We need the central body of a 2 g flapping drone, ten a year, as light as you can make it. The datum is the vertical axis at wing level; angles are seen from above.

- Six bender roots, 9 mm high and centred on the datum level, are glued on over 2 mm. They sit in pairs at -23°, 90° and 203°. A pair's inner faces are 2.6 mm apart where they leave the body, 3.9 mm out along the pair's middle line, and open outward by 44°.
- Three 0.7 mm leg rods at -30°, 90° and 210° slope down at 33°. Their lines cross the axis 12.5 mm below the datum, and their inner ends lie 1.6 mm along them from that crossing.
- A flat hanger head, 0.6 × 1.6 mm, enters 2.5 mm from below at -17.6 mm, its width along 90°.
- Two return ribbons need flat upright faces at -23° and 203°, from 8.6 mm down.

A hard landing puts 4 N mm into each leg's root. Each pair throws 0.08 N outward at 114 Hz.

Ten of a shape with seats and holes in this many directions suit resin printing. Three 0.6 mm fins, one for each pair, each carry a nose whose flanks are the bender seats. A ledge under each seat, 0.6 mm high, sets the root's height.

A pair's moments cancel within its nose, so the middle is left open to save mass. The post prints standing on its 3.6 mm cap. The seats are then upright, and the opening closes in a 45° peak that needs no support.

Leg sockets are 2 mm round with 0.8 mm holes, 3.2 mm deep. The 0.1 mm of play lets a jig set the legs while the glue cures. The holes are drilled to size after printing. A landing's 4 N mm on a section modulus of 0.77 mm³ give 5 MPa.

The hanger's slot is 0.7 × 1.7 mm in a boss of 1.9 × 2.9 mm, with 0.5 mm of floor above it.

The model, in build123d:

```python
"""Post."""

import math
from functools import cache
from build123d import *

PAIRS = {"right": -23, "left": 203, "back": 90}  # directions seen from above
PAIR_OPENING = 44
NOSE_R, NOSE_W = 3.9, 2.6
SEAT_L, LEDGE_W, LEDGE_H = 2, 0.2, 0.6
GROOVE_D = 1.4
POST_TOP, POST_BOTTOM = 5.6, -17.6
CAP_D, CAP_T = 3.6, 0.6
FIN_T = 0.6
WEB_R, SHOULDER_Z, WAIST_R, WAIST_Z = 2.4, -4.8, 2.2, -8
FIN = [(0, POST_TOP), (WEB_R, POST_TOP), (WEB_R, SHOULDER_Z), (NOSE_R, SHOULDER_Z), (WAIST_R, WAIST_Z), (WAIST_R, -11.5), (3.4, -15.5), (1, POST_BOTTOM), (0, POST_BOTTOM)]
WINDOW_TOP, WINDOW_TIP = 4.4, -5.4  # the post is open between its noses, whose pairs' moments cancel within them
LEGS = [-30, 90, 210]
LEG_D, LEG_SLOPE, LEG_CROSS = 0.7, 33, -12.5  # the legs' lines cross the post's axis at LEG_CROSS
SOCKET_D, SOCKET_FROM, SOCKET_TO = 2, 1.6, 4.8
BOSS_W, BOSS_L, BOSS_FLOOR = 1.9, 2.9, 0.5  # round the hanger's socket
GLUE_PLAY, LEAD_IN = 0.1, 0.1  # legs and hanger are set in a jig while the glue cures
HANGER_T = 0.6
HEAD_W = 1.6
HANGER_GRIP = 2.5
ROOT_H = 9
sin, cos, tan = (lambda a, f=f: f(math.radians(a)) for f in (math.sin, math.cos, math.tan))
HALF_V = PAIR_OPENING / 2


@cache
def make_post():
    """Three noses carry the benders; the fins tie them at top and foot, and carry the legs."""
    seat_r, seat_w = NOSE_R - SEAT_L * cos(HALF_V), NOSE_W / 2 - SEAT_L * sin(HALF_V)
    with BuildPart() as post:
        for angle in PAIRS.values():
            turned = Rot(0, 0, angle)
            with BuildSketch(Plane(turned * Plane.XZ.location)):
                Polygon(*FIN, align=None)
                Polygon((0, WINDOW_TIP), (seat_r, WINDOW_TIP + seat_r), (seat_r, WINDOW_TOP), (0, WINDOW_TOP), align=None, mode=Mode.SUBTRACT)
            extrude(amount=FIN_T / 2, both=True)
            for z, top, more in ((-ROOT_H / 2, POST_TOP, 0), (-ROOT_H / 2 - LEDGE_H, -ROOT_H / 2, LEDGE_W)):
                with BuildSketch(Plane(turned * Pos(0, 0, z))):
                    Polygon((seat_r, -seat_w - more), (NOSE_R, -NOSE_W / 2 - more), (NOSE_R, NOSE_W / 2 + more), (seat_r, seat_w + more), align=None)
                    if not more:
                        with Locations((NOSE_R, 0)):
                            Circle(GROOVE_D / 2, mode=Mode.SUBTRACT)
                extrude(amount=top - z)
        for angle in LEGS:
            with BuildSketch(Plane(leg_line(angle)).offset(SOCKET_FROM / 2)):
                Circle(SOCKET_D / 2)
            extrude(amount=SOCKET_TO - SOCKET_FROM / 2)
        with BuildSketch(Plane.XY.offset(POST_TOP)):
            Circle(CAP_D / 2)
        extrude(amount=-CAP_T)
        with BuildSketch(Plane.XY.offset(POST_BOTTOM)):
            SlotOverall(BOSS_L, BOSS_W, rotation=90)
        extrude(amount=HANGER_GRIP + BOSS_FLOOR)
        with BuildSketch(Plane.XY.offset(POST_BOTTOM)):
            Rectangle(HANGER_T + GLUE_PLAY, HEAD_W + GLUE_PLAY)
        extrude(amount=HANGER_GRIP, mode=Mode.SUBTRACT)
        chamfer(post.faces().filter_by(Plane.XY).sort_by(Axis.Z)[0].inner_wires()[0].edges(), LEAD_IN)
        for mouth, d, depth in sockets():
            with Locations(mouth):
                CounterSinkHole(d / 2, d / 2 + LEAD_IN, depth, 90)
    return post.part


def leg_line(angle):
    return Pos(0, 0, LEG_CROSS) * Rot(0, 0, angle) * Rot(0, 90 + LEG_SLOPE, 0)


def sockets():
    """Mouth, diameter and depth of the holes for the three legs."""
    return [(leg_line(a) * Pos(0, 0, SOCKET_TO), LEG_D + GLUE_PLAY, SOCKET_TO - SOCKET_FROM) for a in LEGS]


result = make_post()
```
